On the air side of a vacuum gate valve, this part holds the crank's bearing block 115.5 mm above the bonnet and takes the stem's thrust, up to 2,000 N either way, 300 a year. With heights from the bonnet, it clamps a bellows base 52 mm across and 4 mm thick, guides a 47.4 mm PTFE ring from 38.5 to 72.5 mm round a 46 mm bellows, clears a 47 mm thrust bearing from 91.5 mm, and centres the block's 55.9 mm spigot, which reaches down to 98.5 mm and has four M4 screws on a 65 mm circle. Four M6 screws with 10 mm heads, two 14 mm and two 25 mm long, hold it on a 64 mm circle, inside an 83 mm circle left by other screw heads; the body below is baked at 150 °C, and the hand end stays under 60 °C.

Everything inside is round and on one axis, so I turn the housing, from 304 stainless steel: it needs no welding, and lets little of the bake's heat up to the hand. It is left bare, and weighs about 0.8 kg.

One 47.5 mm bore guides the PTFE ring and clears bellows and bearing. A 52.2 mm recess, 4 mm deep, clamps the bellows base. At the top, a 56 mm register centres the block, inside 10 mm of wall that holds the M4 threads. Stainless screws can seize in these, so they go in greased.

The outside is bottle-shaped because of the foot's screws and the bake's heat. The screws' heads reach in to 27 mm from the axis; the neck is 50.5 mm across and clears them by 1.75 mm. That leaves a 1.5 mm wall, at 2,000 / 231 ≈ 9 MPa. From 82 to 94 mm, a cone widens it to 76 mm.

The 25 mm screws are 31 mm long with their heads, and have over 60 mm of room between foot and cone, so they go in straight. The 9 mm foot has 7 mm holes, which clear them by 0.5 mm all round.

The steel and the long, thin neck keep the hand end under 60 °C. An aluminium housing with a 53 mm neck up to 31 mm, and a cone from there to 67 mm, passes about 1.7 W/K from end to end, while all above its cone sheds only about 0.4 W/K to the air. In a 20 °C room its knob nears 20 + 130 × 1.7 / 2.1 ≈ 125 °C in a bake, and burns the hand. The steel neck, 73 mm long above the foot, passes 0.016 × 231 / 73 ≈ 0.05 W/K; with about 0.2 W/K shed above it, the knob comes to 20 + 130 × 0.05 / 0.25 ≈ 46 °C. The stem brings up some heat too, so the knob must be measured in the first bake.

The model, in OpenSCAD:

```openscad
// Housing.

$fn = 180;

SCREW_ROW = 32;
HOUSING_D = 76;
FOOT_T = 9;
NECK_D = 50.5;  // thin and long, to keep the bake's heat from the knob
CONE_FROM = 82;
CONE_TO = 94;
BLEND_R = 20;
HOUSING_L = 115.5;
FOOT_HOLE = 7;
FOOT_CIRCLE = 2 * SCREW_ROW;
HOUSING_BORE = 47.5;
REGISTER_D = 56;
REGISTER_Z = 96;
BLOCK_CIRCLE = 65;
BLOCK_HOLE_DEEP = 14;
BASE_D = 52;
BASE_T = 4;
BORE_EDGE = 0.5;
RIM_EDGE = 0.3;
ROOT_R = 0.4;
eps = 0.01;

// Points of an arc of radius r that rounds corner b between a and c.
function blend(a, b, c, r, steps = 12) =
    let (
        u = (a - b) / norm(a - b),
        v = (c - b) / norm(c - b),
        half = acos(u * v) / 2,
        centre = b + r / sin(half) * (u + v) / norm(u + v),
        p = u * r / tan(half) + b - centre,
        q = v * r / tan(half) + b - centre,
        start = atan2(p[1], p[0]),
        sweep = sign(cross(p, q)) * (180 - 2 * half)
    )
    [for (k = [0:steps])
        centre + r * [cos(start + sweep * k / steps), sin(start + sweep * k / steps)]];

// Places on a bolt circle.
module around(diameter, count, start = 0) {
    for (k = [0:count - 1])
        rotate([0, 0, start + k * 360 / count])
            translate([diameter / 2, 0, 0])
                children();
}

module bottle() {
    rim = [HOUSING_D / 2, HOUSING_L];
    shoulder = [HOUSING_D / 2, CONE_TO];
    neck = [NECK_D / 2, CONE_FROM];
    root = [NECK_D / 2, FOOT_T];
    foot = [HOUSING_D / 2, FOOT_T];

    rotate_extrude()
        polygon([
            [0, HOUSING_L],
            rim - [RIM_EDGE, 0],
            rim - [0, RIM_EDGE],
            each blend(rim, shoulder, neck, BLEND_R),
            each blend(shoulder, neck, root, BLEND_R),
            each blend(neck, root, foot, ROOT_R),  // the root's blend clears the screw heads
            foot - [RIM_EDGE, 0],
            foot - [0, RIM_EDGE],
            [HOUSING_D / 2, RIM_EDGE],
            [HOUSING_D / 2 - RIM_EDGE, 0],
            [0, 0]
        ]);
}

difference() {
    bottle();

    translate([0, 0, -eps])
        cylinder(d = HOUSING_BORE, h = HOUSING_L + 2 * eps);

    // clamps the bellows base
    translate([0, 0, -eps])
        cylinder(r = BASE_D / 2 + 0.1, h = BASE_T + eps);
    translate([0, 0, BASE_T - eps])
        cylinder(r1 = HOUSING_BORE / 2 + BORE_EDGE + eps,
                 r2 = HOUSING_BORE / 2 - eps,
                 h = BORE_EDGE + 2 * eps);

    translate([0, 0, REGISTER_Z])
        cylinder(d = REGISTER_D, h = HOUSING_L - REGISTER_Z + eps);

    around(BLOCK_CIRCLE, 4, 45)
        translate([0, 0, HOUSING_L - BLOCK_HOLE_DEEP])
            cylinder(r = 2, h = BLOCK_HOLE_DEEP + eps);  // M4

    around(FOOT_CIRCLE, 4)
        translate([0, 0, -eps])
            cylinder(d = FOOT_HOLE, h = FOOT_T + 2 * eps);
}
```
